At the back of a robot's elbow housing is the opening through which three motors are serviced. It needs a cover that keeps grinding dust out and comes off without disturbing any wiring.

Datum: the middle of the screw pattern on the housing's flat rear face. The opening runs 85 mm to each side, 89 up and 86 down. Eight M6 threads lie at 95 mm to each side, at heights of ±24 and ±72. Motor leads loop to within 2 mm of the joint plane and need about 10 mm more to move in.

The cover carries no load but knocks. It rides 0.9 m out from the shoulder, whose drive has little torque to spare, so keep it light. Dust should slide off the outside. 400 a year; the joint gets a bead of sealant.

With leads almost at the joint plane, a flat plate would pinch them, so the cover has to be dished. At 400 a year a sand casting gives that shape with a cheap pattern, and A356 weighs about a third of iron.

The hollow is 12 mm deep, which gives the leads their 10. The outside crowns to 19 mm, so 7 mm of metal is left behind the middle of the hollow, thinning to about 5 at the hollow's edge, and its rounded edges hold no ledge of dust.

The outline is 208 by 189 mm. At the sides the rim is 18 wide, with the screws in its middle and sealant on both sides of them. Their heads sit on 6 mm of metal, in 11 mm counterbores, so they hardly stand out. It is cast with the joint face up; that face is then milled flat and the eight holes drilled. Nothing is fastened to the cover, so it lifts away free of wires.

The part in FreeCAD (millimetres):

```python
"""Rear cover.

The origin is on the elbow's axis: x runs forward into the housing, y to the robot's left, z up.
The middle of the screw pattern on the joint face lies at (-82, 0, 167).
"""

import math
import FreeCAD as App
import Part
from FreeCAD import Vector


def four(a, b, centre=(0, 0)):
    return [(centre[0] + i * a / 2, centre[1] + j * b / 2) for i, j in ((-1, -1), (1, -1), (1, 1), (-1, 1))]


STOCK = 3  # machining stock on castings
CLEARANCE = 6.6
COUNTERBORE = 11
HOUSE_REAR = -82
REAR_COVER, REAR_CROWN = (-104, 104, 72, 261), 19  # y from, y to, z from, z to
REAR_HOLLOW = (-86, 86, 90, 246)
REAR_BOLTS = [*four(190, 48, (0, 167)), *four(190, 144, (0, 167))]
GRIP = 6


def section(x, outline, inset, r):
    """A rounded rectangle across the x axis, moved inward by inset."""
    y0, y1, z0, z1 = outline
    y0, y1, z0, z1 = y0 + inset, y1 - inset, z0 + inset, z1 - inset
    k = r * (1 - math.sqrt(0.5))
    corners = [
        ((y0, z0 + r), (y0 + k, z0 + k), (y0 + r, z0)),
        ((y1 - r, z0), (y1 - k, z0 + k), (y1, z0 + r)),
        ((y1, z1 - r), (y1 - k, z1 - k), (y1 - r, z1)),
        ((y0 + r, z1), (y0 + k, z1 - k), (y0, z1 - r)),
    ]
    corners = [[Vector(x, y, z) for y, z in corner] for corner in corners]
    edges = []
    for corner, following in zip(corners, corners[1:] + corners[:1]):
        edges.append(Part.Arc(*corner).toShape())
        edges.append(Part.LineSegment(corner[2], following[0]).toShape())
    return Part.Wire(edges)


def drilled(top, floor, d, points):
    return [Part.makeCylinder(d / 2, top - floor, Vector(top, y, z), Vector(-1, 0, 0)) for y, z in points]


def cleared(points, grip, sink):
    """Clearance holes, counterbored as far as sink above the heads' seats."""
    seat = HOUSE_REAR - grip
    return drilled(HOUSE_REAR, seat, CLEARANCE, points) + drilled(seat, seat - sink, COUNTERBORE, points)


def rear_cover_outside():
    crown = [(STOCK, 0, 16), (-5, 1.2, 16), (-11, 4, 20), (-16, 14, 30), (-REAR_CROWN, 34, 40)]  # x from the joint, inset, corner
    wires = [section(HOUSE_REAR + x, REAR_COVER, inset, r) for x, inset, r in crown]
    return Part.makeLoft(wires, True, False, False, 8)


def rear_cover_room():
    rows = [(25, 1, 13), (STOCK, 0, 14), (-12, 4, 30)]  # x from the joint, inset, corner
    wires = [section(HOUSE_REAR + x, REAR_HOLLOW, inset, r) for x, inset, r in rows]
    return Part.makeLoft(wires, True, True)


part = rear_cover_outside().cut(rear_cover_room())
part = part.cut(Part.makeBox(20, 2400, 2400, Vector(HOUSE_REAR, -1200, -1200)))
for hole in cleared(REAR_BOLTS, GRIP, 20):
    part = part.cut(hole)

result = part
Part.show(result)
```
